We need a winch drum for a hoist with 2 m of travel. One strap, 15 mm wide and 0.4 mm thick, is fixed to the drum near its middle, and both its halves wind on together, one over the other. Two turns of each half stay on at full travel. The strap is held by a flush M4 countersunk screw.

The shaft is 12 mm, with a 4 x 4 x 16 key sunk 2.5 mm, centred on the drum. Along the shaft the drum sits between a shoulder and a circlip, 21.2 mm apart. A motor body passes alongside and leaves a radius of 40 mm round the shaft.

At worst, one drum takes the whole 600 N peak pull. The hall is dry and dusty. Make 100 a year.

The coil has to fit inside 40 mm radius. Starting from a 20 mm track, two dead turns of double strap reach 21.6 mm, and 2 m of each half brings that to 31.2. Flanges of 37 mm radius stand 5.8 mm above the full coil and clear the motor by 3 mm.

The drum is 21 mm wide. With 2 mm flanges the track is 17 mm, 1 mm more than the strap on each side.

600 N at 31.2 mm is 18.7 N m, or 3.1 kN at the key. On about 18 mm² of key flank that is 173 MPa, which 6061-T6 bears. Track and bore are turned in one chucking, so the coil runs true, and the keyway is broached.

The strap's screw goes in radially, opposite the keyway, where there is depth for its thread. Its countersink is set 0.5 mm deep, so the head doesn't lift the next layer.

The model, in FreeCAD:

```python
"""Drum."""

import FreeCAD as App
import Part
from FreeCAD import Vector

PITCH = {2: 0.4, 2.5: 0.45, 3: 0.5, 4: 0.7, 5: 0.8, 6: 1}
SINK = 2.24  # countersink over thread diameter, ISO 10642
LEAD_IN = 0.5
WINCH_D = 12
WINCH_KEY = (4, 16, 2.5, 1.8)
DRUM_R, DRUM_FLANGE_R, DRUM_W, DRUM_FLANGE_T, DRUM_SINK, DRUM_TAP = 20, 37, 21, 2, 0.5, 9.6


def facing(point, way):
    """A place whose z axis points along way."""
    return App.Placement(Vector(*point), App.Rotation(Vector(0, 0, 1), Vector(*way)))


def sleeve(inner_r, outer_r, z0, z1):
    outer = Part.makeCylinder(outer_r, z1 - z0, Vector(0, 0, z0))
    return outer.cut(Part.makeCylinder(inner_r, z1 - z0, Vector(0, 0, z0)))


def block(x, y, z):
    """A box between two values on each axis."""
    return Part.makeBox(*(abs(b - a) for a, b in (x, y, z)), Vector(min(x), min(y), min(z)))


def tapped(d, depth):
    """A blind thread down from z = 0, with three pitches of core hole under it."""
    core, floor = (d - PITCH[d]) / 2, -depth - 3 * PITCH[d]
    thread = Part.makeCylinder(d / 2, depth, Vector(0, 0, -depth))
    core_hole = Part.makeCylinder(core, 3 * PITCH[d], Vector(0, 0, floor))
    tip = Part.makeCone(0, core, 0.6 * core, Vector(0, 0, floor - 0.6 * core))
    return thread.fuse(core_hole).fuse(tip)


def hub_keyway(bore, key):
    return block((0, bore / 2 + key[3]), (-key[0] / 2, key[0] / 2), (-200, 200))


def hub_bore(d, z0, z1):
    """A reamed bore with a lead-in at each end."""
    bottom = Part.makeCone(d / 2 + LEAD_IN, d / 2, LEAD_IN, Vector(0, 0, z0))
    bore = Part.makeCylinder(d / 2, z1 - z0 - 2 * LEAD_IN, Vector(0, 0, z0 + LEAD_IN))
    top = Part.makeCone(d / 2, d / 2 + LEAD_IN, LEAD_IN, Vector(0, 0, z1 - LEAD_IN))
    return bottom.fuse(bore).fuse(top)


inside = DRUM_W / 2 - DRUM_FLANGE_T
drum = Part.makeCylinder(DRUM_FLANGE_R, DRUM_W, Vector(0, 0, -DRUM_W / 2))
drum = drum.cut(sleeve(DRUM_R, DRUM_FLANGE_R, -inside, inside))
drum = drum.cut(hub_bore(WINCH_D, -DRUM_W / 2, DRUM_W / 2))
drum = drum.cut(hub_keyway(WINCH_D, WINCH_KEY))

# a screw holds the strap, 30 off its middle: the inner half goes half a turn further
place = facing((-DRUM_R, 0, 0), (-1, 0, 0)).toMatrix()
sink_r = SINK * 2 + DRUM_SINK
sink = Part.makeCone(2, sink_r, sink_r - 2, Vector(0, 0, 2 - sink_r))
drum = drum.cut(tapped(4, DRUM_TAP).transformed(place))
drum = drum.cut(sink.transformed(place))

result = drum.removeSplitter()
Part.show(result)
```
